This shell covers a small four-rotor toy aircraft and lets its ring lights glow through; 100,000 a year. From the floor under the aircraft's centre, with y toward the tail, it meets the frame at z 25 along four 55 mm circles at (±34.8, ±36), the deck between them and, beyond it at nose and tail, a keel 27 mm wide that runs from y -37.5 to 35.5, and on a lip at z 25.6 round each 44.7 mm bore; 1.4 mm tapping screws from below reach 3 mm past seats at z 23.65, on a 24.65 mm radius about each rotor axis, 120° either side of its 45° inward diagonal, and past seats at z 25.8 at (0, -31) and (0, 30.2). It must clear light strips at radius 26 to 26.2 up to z 26.35, their LEDs out to radius 26.5 up to z 25.5, 41 mm propellers, connectors up to z 29.9 and an aerial up to z 35, stay below z 45, and survive indoor crashes and a 50 N hand on its crown.

Crashes call for a plastic that bends and recovers, so the shell is injection-moulded in PP. The deck and rings are 0.8 mm thick, thin enough for white PP to glow over the lights.

The hand's 50 N lands on the canopy, so that is an arch with a 1 mm wall. Its sunk panels are 0.3 mm deep and leave 0.7 mm at the crown, which is the place to load-test. The crown stands at about z 38.4, clear of the aerial.

Each ring's inner wall starts at z 25.6, where it sits on the frame's lip. Its bore leaves the propeller tips about 2.2 mm.

Ten bosses, 2.8 mm across with 1.1 mm pilot holes, hang down to the screw seats. The eight in the rings are pared back to radius 25.9 so that the light strips pass. Bosses, bores and panels all open up or down, so the mould needs no slides. A 1 mm fillet blends canopy and deck.

The model, in FreeCAD:

```python
"""Upper shell."""

import math
import FreeCAD as App
import Part
from FreeCAD import Vector

WALL = 0.8
DRAFT = 0.6  # degrees, on ribs, bosses and bores
SLOPE = math.tan(math.radians(DRAFT))
ROTOR_X, ROTOR_Y = 34.8, 36
ROTORS = {"front left": (1, -1), "rear right": (-1, 1), "front right": (-1, -1), "rear left": (1, 1)}
SEAM_Z = 25
RING_R, BORE_R = 27.5, 22.7
DECK_HALF, EDGE_R = 4.4, 4.5
LIP_Z = 25.6
BORE_FLARE = 0.4
WAIST_X, NOTCH_R = 17.5, 7.6
NOSE_Y, TAIL_Y = -37.5, 35.5
BODY_HALF, PLAN_OVAL = 13.5, (8, 2.15, 2.0)
CROWN_H, CROWN_OVAL = 13.7, (1, 2.0, 1.7)
ARCH = [(1, 0), (0.98, 0.7), (0.6, 1.25)]  # control points of half a cross-section of unit size
CANOPY_WALL, PANEL_DEPTH, CANOPY_BLEND = 1, 0.3, 1
SPINE_PANEL = [(0, -34.4), (2, -33), (3.7, -28.5), (4.9, -20), (5.3, -4), (4.8, 15.5), (0, 17.5)]
SIDE_PANEL, SIDE_SILL_Z = [(6.3, -22), (7.2, -12), (7.8, -3), (8.1, 7.5), (11.2, 16)], 32.2
LAMP_PANEL = [(6.8, -28.5), (4.5, -30.6), (3.6, -33.6), (5.1, -33)]
VENT_PANEL = [(5.2, 26.7), (6.1, 28.7), (8.9, 23.7), (7.7, 22.6)]
TAIL_PANEL = [(-3.8, 20.5), (3.8, 20.5), (2.6, 30), (-2.6, 30)]
PLAY = 0.15
THIN_SPOKES = (120, 240)
PILOT_D = 1.1
BOSS_D = 2.8
SEAT_T = 1
RING_PILOT_DEPTH = 4.4
RING_SCREW_R, RING_SEAT_Z = 24.65, 22.65
BODY_SCREWS, BODY_SEAT_Z, BODY_PILOT_DEPTHS = [(0, -31), (0, 30.2)], 24.8, (5.45, 4)
STRIP_R = 26
STRIP_H = 2.7
STRIP_PLAY = 0.1
STRIP_Z = RING_SEAT_Z + SEAT_T


def ring_place(side, end):
    """A rotor's axis, with +x turned toward the middle of the aircraft."""
    angle = math.degrees(math.atan2(-end, -side))
    return App.Placement(Vector(side * ROTOR_X, end * ROTOR_Y, 0), App.Rotation(Vector(0, 0, 1), angle))


RINGS = [ring_place(side, end) for side, end in ROTORS.values()]
SPOKES = [ring * App.Placement(Vector(), App.Rotation(Vector(0, 0, 1), angle)) for ring in RINGS for angle in THIN_SPOKES]
RING_SCREWS = [spoke.multVec(Vector(RING_SCREW_R, 0, 0)) for spoke in SPOKES]


def turned(profile, start=0, arc=360):
    """A profile of (radius, z) revolved about Z; a third number rounds that corner."""
    points = [Vector(p[0], 0, p[1]) for p in profile]
    edges, last = [], points[0]
    for i in range(1, len(points)):
        point = points[i]
        if len(profile[i]) == 3:
            radius = profile[i][2]
            back = (points[i - 1] - point).normalize()
            ahead = (points[i + 1] - point).normalize()
            half = back.getAngle(ahead) / 2
            reach = radius / math.tan(half)
            middle = point + (back + ahead).normalize() * (radius / math.sin(half) - radius)
            edges.append(Part.makeLine(last, point + back * reach))
            edges.append(Part.Arc(point + back * reach, middle, point + ahead * reach).toShape())
            last = point + ahead * reach
        else:
            edges.append(Part.makeLine(last, point))
            last = point
    edges.append(Part.makeLine(last, points[0]))
    solid = Part.Face(Part.Wire(edges)).revolve(Vector(0, 0, 0), Vector(0, 0, 1), arc)
    return solid.rotated(Vector(0, 0, 0), Vector(0, 0, 1), start) if start else solid


def deck(inset=0):
    """The four discs and the web between them, with a round edge, from just below the seam."""
    z, top = SEAM_Z - 1, SEAM_Z + DECK_HALF - inset
    waist_r = ROTOR_Y - RING_R
    notch = Vector(0, ROTOR_Y - math.sqrt((RING_R + NOTCH_R) ** 2 - ROTOR_X**2), 0)
    rotor = Vector(ROTOR_X, ROTOR_Y, 0)
    touch = notch + (rotor - notch).normalize() * (NOTCH_R + inset)
    near, far = waist_r + inset, ROTOR_Y + RING_R - inset
    edges = []
    # Each pass draws half of the outline; the second is the first turned by 180 degrees
    for way in (1, -1):
        start = Vector(way * touch.x, way * touch.y, z)
        ring_1 = Vector(way * ROTOR_X, way * near, z)
        waist_1 = Vector(way * (WAIST_X + waist_r), way * near, z)
        waist_2 = Vector(way * (WAIST_X + waist_r), -way * near, z)
        ring_2 = Vector(way * ROTOR_X, -way * near, z)
        notch_1 = Vector(way * touch.x, -way * touch.y, z)
        notch_2 = Vector(-way * touch.x, -way * touch.y, z)
        edges += [
            Part.Arc(start, Vector(way * ROTOR_X, way * far, z), ring_1).toShape(),
            Part.makeLine(ring_1, waist_1),
            Part.Arc(waist_1, Vector(way * (WAIST_X - inset), 0, z), waist_2).toShape(),
            Part.makeLine(waist_2, ring_2),
            Part.Arc(ring_2, Vector(way * ROTOR_X, -way * far, z), notch_1).toShape(),
            Part.Arc(notch_1, Vector(0, -way * (notch.y - NOTCH_R - inset), z), notch_2).toShape(),
        ]
    plate = Part.Face(Part.Wire(edges)).extrude(Vector(0, 0, top - z))
    return plate.makeFillet(EDGE_R - inset, [e for e in plate.Edges if e.BoundBox.ZMin > top - 0.1])


def fuselage(inset=0):
    """Canopy: arches lofted from nose to tail, on a straight skirt that goes on below the seam."""
    nose, tail = NOSE_Y + inset, TAIL_Y - inset

    def oval(y, size, peak, ahead, behind):
        run, power = ((peak - y) / (peak - nose), ahead) if y < peak else ((y - peak) / (tail - peak), behind)
        return (size - inset) * (1 - run**power) ** (1 / power)

    arches = []
    for k in range(25):
        y = (nose + tail) / 2 - (tail - nose) / 2 * math.cos(math.radians(6 + 7 * k))
        half = oval(y, BODY_HALF, *PLAN_OVAL)
        high = oval(y, CROWN_H, *CROWN_OVAL)
        poles = [Vector(u * half, y, SEAM_Z + v * high) for u, v in ARCH + [(-u, v) for u, v in reversed(ARCH)]]
        curve = Part.BezierCurve()
        curve.setPoles(poles)
        arches.append(Part.Wire([curve.toShape(), Part.makeLine(poles[-1], poles[0])]))
    canopy = Part.makeLoft(arches, True, False, False, 8)
    floor = min(canopy.Faces, key=lambda f: f.CenterOfMass.z)
    skirt = floor.extrude(Vector(0, 0, -2))
    faces = [f for f in canopy.Faces if f.CenterOfMass.z > SEAM_Z + 0.1]
    faces += [f for f in skirt.Faces if f.CenterOfMass.z < SEAM_Z - 0.1]
    return Part.Solid(Part.Shell(faces))


def room():
    """The hollow of the upper shell."""
    return deck(WALL).fuse(fuselage(CANOPY_WALL))


def panels():
    """The canopy's sunk panels: spine, sides, lamps, vents and tail."""

    def flat(points, z):
        return [Vector(x, y, z) for x, y in points]

    def spline(points):
        curve = Part.BSplineCurve()
        curve.interpolate(points)
        return curve.toShape()

    z = SEAM_Z + 1
    right = flat(SPINE_PANEL, z)
    left = flat([(-x, y) for x, y in SPINE_PANEL], z)
    spine = Part.Wire([spline(left[-2:0:-1] + right[:-1]), Part.Arc(right[-2], right[-1], left[-2]).toShape()])
    outlines = [spine]
    tail = flat(TAIL_PANEL, z)
    outlines.append(Part.makePolygon(tail + tail[:1]))
    for side in (1, -1):
        for panel in (LAMP_PANEL, VENT_PANEL):
            small = flat([(side * x, y) for x, y in panel], z)
            outlines.append(Part.makePolygon(small + small[:1]))
    solids = [Part.Face(outline).extrude(Vector(0, 0, CROWN_H)) for outline in outlines]
    for side in (1, -1):
        edge = flat([(side * x, y) for x, y in SIDE_PANEL], SIDE_SILL_Z)
        outer = flat([(side * BODY_HALF, SIDE_PANEL[-1][1]), (side * BODY_HALF, SIDE_PANEL[0][1])], SIDE_SILL_Z)
        corners = edge[-2:] + outer + edge[:1]
        lines = [Part.makeLine(a, b) for a, b in zip(corners, corners[1:])]
        solids.append(Part.Face(Part.Wire([spline(edge[:-1])] + lines)).extrude(Vector(0, 0, CROWN_H / 2)))
    return Part.makeCompound(solids).cut(fuselage(PANEL_DEPTH))


def boss(root, tip):
    """A screw boss that hangs from the shell, with a lead-in at its tip."""
    r = BOSS_D / 2
    return turned([(0, root), (r + (root - tip) * SLOPE, root), (r, tip + 0.25), (r - 0.25, tip), (0, tip)])


def ring_boss():
    """A screw boss that hangs from the roof of a guard ring, pared back and ramped where it passes the light strip."""
    back, over = STRIP_R - STRIP_PLAY, STRIP_Z + STRIP_H + PLAY
    post = boss(SEAM_Z + DECK_HALF, STRIP_Z).translated(Vector(RING_SCREW_R, 0, 0))
    post = post.common(Part.makeTorus(RING_R - EDGE_R, EDGE_R - WALL / 2, Vector(0, 0, SEAM_Z + DECK_HALF - EDGE_R)))
    return post.cut(turned([(back - 0.4, STRIP_Z - 0.1), (RING_R, STRIP_Z - 0.1), (RING_R, over), (back + 0.03, over), (back, STRIP_Z + 0.8)], -10, 20))


def pilot(mouth, depth):
    """A screw's pilot hole with its lead-in, from z = mouth upward."""
    r = PILOT_D / 2
    return turned([(0, mouth), (r + 0.2, mouth), (r + SLOPE * depth, mouth + 0.2), (r, mouth + depth), (0, mouth + depth)])


def make_upper_shell():
    top, boss_z = SEAM_Z + DECK_HALF, BODY_SEAT_Z + SEAT_T
    above_seam = Part.makeBox(200, 200, 50, Vector(-100, -100, SEAM_Z))

    posts = Part.makeCompound([boss(SEAM_Z + CROWN_H, boss_z).translated(Vector(x, y, 0)) for x, y in BODY_SCREWS])
    posts = posts.common(fuselage(CANOPY_WALL * 0.7))

    canopy, plate = fuselage(), deck()
    part = canopy.fuse(plate).common(above_seam)

    # The canopy is blended into the deck where their skins meet
    joint = []
    for edge in part.Edges:
        middle = edge.valueAt((edge.FirstParameter + edge.LastParameter) / 2)
        if middle.z > SEAM_Z + 0.1:
            vertex = Part.Vertex(middle)
            if all(skin.Shells[0].distToShape(vertex)[0] < 0.01 for skin in (canopy, plate)):
                joint.append(edge)
    part = part.makeFillet(CANOPY_BLEND, joint).common(above_seam)

    part = part.cut(panels())
    part = part.cut(room())

    # The upper half of each ring's inner wall
    wall = turned([(0, LIP_Z), (BORE_R + WALL - 0.02, LIP_Z), (BORE_R + WALL + 0.08, top - WALL - 0.2, 0.4), (BORE_R + WALL + 0.6, top - WALL + 0.1), (0, top - WALL + 0.1)])
    bore = turned([(0, SEAM_Z), (BORE_R - 0.02, SEAM_Z), (BORE_R + 0.1, top - BORE_FLARE - 0.1, 0.6), (BORE_R + BORE_FLARE + 0.4, top + 0.3), (0, top + 0.3)])
    part = part.multiFuse([wall.transformed(ring.toMatrix()) for ring in RINGS])
    for ring in RINGS:
        part = part.cut(bore.transformed(ring.toMatrix()))

    hanger = ring_boss()
    part = part.multiFuse([hanger.transformed(spoke.toMatrix()) for spoke in SPOKES])
    part = part.fuse(posts)

    for place in RING_SCREWS:
        part = part.cut(pilot(STRIP_Z, RING_PILOT_DEPTH).translated(place))
    for (x, y), depth in zip(BODY_SCREWS, BODY_PILOT_DEPTHS):
        part = part.cut(pilot(boss_z, depth).translated(Vector(x, y, 0)))
    return part.removeSplitter()


result = make_upper_shell()
Part.show(result)
```
